This is the rear cover of a robot's round base, 530 mm outside and 150 mm high, which meets the front cover 77.9 degrees each side of straight back; technicians must reach fuses and battery plugs through it, by an opening at least 170 mm wide and 70 high. Heights count from its lower edge: brackets behind it, at a radius of 262.75 mm, have M5 threads 58 degrees each side at 32 and 121 mm, and a flat stiffening rim is welded inside its top edge. Over the opening goes a curved outer cover, 52 degrees wide and from 10 to 112 mm high, with M4 screws at ±24 degrees, 19 and 102 mm up, and a charging socket that reaches 20 mm inward at 15 degrees to the right seen from behind, 46 mm up; 200 a year, wiped daily.

The shell carries only itself and the small cover, so 2 mm 5052 is enough. The blank is laser-cut flat with all its holes, rolled to 155.8 degrees, welded to its rim and powder-coated. The window's piece stays in on small tabs until the blank is rolled, and is then cut free: an open window would leave flats and kinks beside it, where the outer cover must lie close. No forming tool is needed for 200 a year.

The window is 43 degrees wide and 82 mm high, from 20 to 102 mm up. That gives a clear width of about 193 mm, and the charging socket passes inside it. The outer cover overlaps it by 10 mm above and below and about 21 mm at each side, so a wet cloth does not push water straight in round its edges.

The four cover screws need threads that 2 mm sheet cannot give. Their 5.4 mm holes take self-clinching M4 nuts, about 11 mm from the window's edge. The bracket screws pass through 5.5 mm holes.

CAD program (build123d, mm):

```python
"""Rear shell. Its origin is on the robot's axis, level with the shell's lower edge; the levels in the constants count from the floor, 88 mm below that."""

from math import cos, radians, sin
from build123d import *

FRONT, REAR = -90, 90
CLEAR = {3: 3.4, 4: 4.5, 5: 5.5, 6: 6.6, 8: 9}  # ISO 273 medium
CLINCH = {4: (5.4, 7.9, 2), 5: (6.4, 8.7, 2), 6: (8.7, 11, 4)}  # self-clinching nuts: shank, body, height


def polar(r, bearing):
    return r * cos(radians(bearing)), r * sin(radians(bearing))


def about(middle, *offsets):
    return [middle + s * a for a in offsets for s in (-1, 1)]


def facing(bearing, r, z):
    """A place whose z looks outward and whose y looks up."""
    return Location(Plane((*polar(r, bearing), z), x_dir=(*polar(1, bearing + 90), 0), z_dir=(*polar(1, bearing), 0)))


BASE_D, BASE_TOP, RIM_D = 530, 238, 444
SKIN = 2  # sheet of all shells
REAR_ARC = 155.8
GLOW_Z, GLOW_H = 80, 8
SHELL_Z = GLOW_Z + GLOW_H
SHELL_SCREW_Z = (120, 209)
SHELL_BEARINGS = about(FRONT, 58) + about(REAR, 58)
SERVICE_D = BASE_D + 2 * SKIN
SERVICE_Z = 98
SERVICE_H = 102
SERVICE_SCREWS = [(a, z) for a in about(REAR, 24) for z in (107, 190)]  # bearing and height
WINDOW_ARC, WINDOW_H, WINDOW_Z = 43, 82, SERVICE_Z + SERVICE_H / 2  # the opening behind the outer cover
FRONT_SCREWS, REAR_SCREWS = ([(a, z - SHELL_Z, CLEAR[5]) for a in pair for z in SHELL_SCREW_Z] for pair in (SHELL_BEARINGS[:2], SHELL_BEARINGS[2:]))
REAR_OPENINGS = REAR_SCREWS + [(a, z - SHELL_Z, CLINCH[4][0]) for a, z in SERVICE_SCREWS]


def sector(outer, inner, height, middle, arc):
    with BuildPart() as part:
        with BuildSketch(Plane.XZ.rotated((0, 0, middle - arc / 2))), Locations((inner / 2, 0)):
            Rectangle((outer - inner) / 2, height, align=Align.MIN)
        revolve(axis=Axis.Z, revolution_arc=arc)
    return part.part


def shell(d, height, openings=(), middle=FRONT, arc=360):
    with BuildPart() as part:
        add(sector(d, d - 2 * SKIN, height, middle, arc))
        for bearing, z, size in openings:
            with BuildSketch(Plane(facing(bearing, d / 2, z))):
                if isinstance(size, tuple):
                    Rectangle(*size)
                else:
                    Circle(size / 2)
            extrude(amount=-d / 10, mode=Mode.SUBTRACT)
    return part.part


with BuildPart() as rear:
    add(shell(BASE_D, BASE_TOP - SHELL_Z, REAR_OPENINGS, REAR, REAR_ARC))
    with Locations((0, 0, WINDOW_Z - WINDOW_H / 2 - SHELL_Z)):
        add(sector(SERVICE_D, RIM_D, WINDOW_H, REAR, WINDOW_ARC), mode=Mode.SUBTRACT)

result = rear.part
```
